- A plastic guard covers the top of a barn robot's blade. This part gives its front something to be screwed to.
- Datum: the middle of the blade's stainless top plate, at its upper face.
- Guard: three M5 screws from the front, at x -173, 0 and 173, 8 mm up. Its inside face is flat and upright to 17 mm up, then leans back. The flat part ends at x ±198. The guard's front reaches from 0.5 mm to 94 mm up.
- There is no room for a hand or a nut behind.
- Load: 300 N from a kick, rearward.
- Manure and wash water lie here. The guard comes off for service.
- 400 a year.

With no access from behind, the threads must be in the part itself. I use a 6 mm strip of stainless 304, which gives M5 about seven turns and can be welded straight to the stainless plate. The weld runs along the back only, since a bead in front would hold the guard off.

Three separate tabs would have to be lined up one by one. A single strip keeps the holes at the right pitch and backs the guard between its screws, so a kick doesn't only load the screw heads. A kick of 300 N at the top of the guard's front, 94 mm up, bends the strip's foot by up to 28 N·m. If only a third of the length takes that, it is 37 MPa in the strip and 148 MPa in a weld with a 3 mm throat; 304 yields at about 210 MPa.

It is 380 long, so it ends 8 mm before the guard's flat face does at either side. It is 15 high, which stays under the place where the guard leans back and leaves 7 mm above the holes' centres. It is a plain laser-cut rectangle.

The part in build123d (millimetres):

```python
"""Guard lug, drawn flat: x runs across the blade, y up and z forward. The top plate's upper face, the brief's datum, lies at y = 94."""

import math
from build123d import *

TOP_Z = 88
TOP_T = 6
GUARD_SCREWS = (-173, 0, 173)
GUARD_SCREW_Z = 102
LUG_T = 6


def corners(points, closed=True):
    """Each corner as its point, or as the three points of its radius."""
    spots, out = [Vector(*p[:2]) for p in points], []
    for k, (point, here) in enumerate(zip(points, spots)):
        if len(point) < 3 or not closed and k in (0, len(points) - 1):
            out.append((here,))
            continue
        back, on = (spots[k - 1] - here).normalized(), (spots[(k + 1) % len(spots)] - here).normalized()
        half = math.radians(back.get_angle(on)) / 2
        reach = point[2] / math.tan(half)
        out.append((here + back * reach, here + (back + on).normalized() * (point[2] / math.sin(half) - point[2]), here + on * reach))
    return out


def run_of(points, closed=True):
    """The lines and arcs through the corners."""
    arcs, edges = corners(points, closed), []
    for arc, following in zip(arcs, arcs[1:] + arcs[:closed]):
        if len(arc) == 3:
            edges.append(Edge.make_three_point_arc(*arc))
        if (following[0] - arc[-1]).length > 1e-6:
            edges.append(Edge.make_line(arc[-1], following[0]))
    return edges


def outline(points):
    """A face inside the corners (a, b) or (a, b, radius)."""
    face = Face(Wire(run_of(points)))
    return face if face.normal_at().Z > 0 else -face


def box_corners(a0, a1, b0, b1, *radius):
    return [(a0, b0, *radius), (a1, b0, *radius), (a1, b1, *radius), (a0, b1, *radius)]


def holes(d, spots, plane=Plane.XY, depth=None):
    """Holes square to the plane: right through, or so deep to either side of it."""
    with Locations(*[plane.location * Pos(*spot) for spot in spots]):
        Hole(d / 2, depth)


with BuildPart() as lug:
    extrude(outline(box_corners(-190, 190, TOP_Z + TOP_T, GUARD_SCREW_Z + 7)), LUG_T)
    holes(5, [(x, GUARD_SCREW_Z) for x in GUARD_SCREWS])

result = lug.part
```
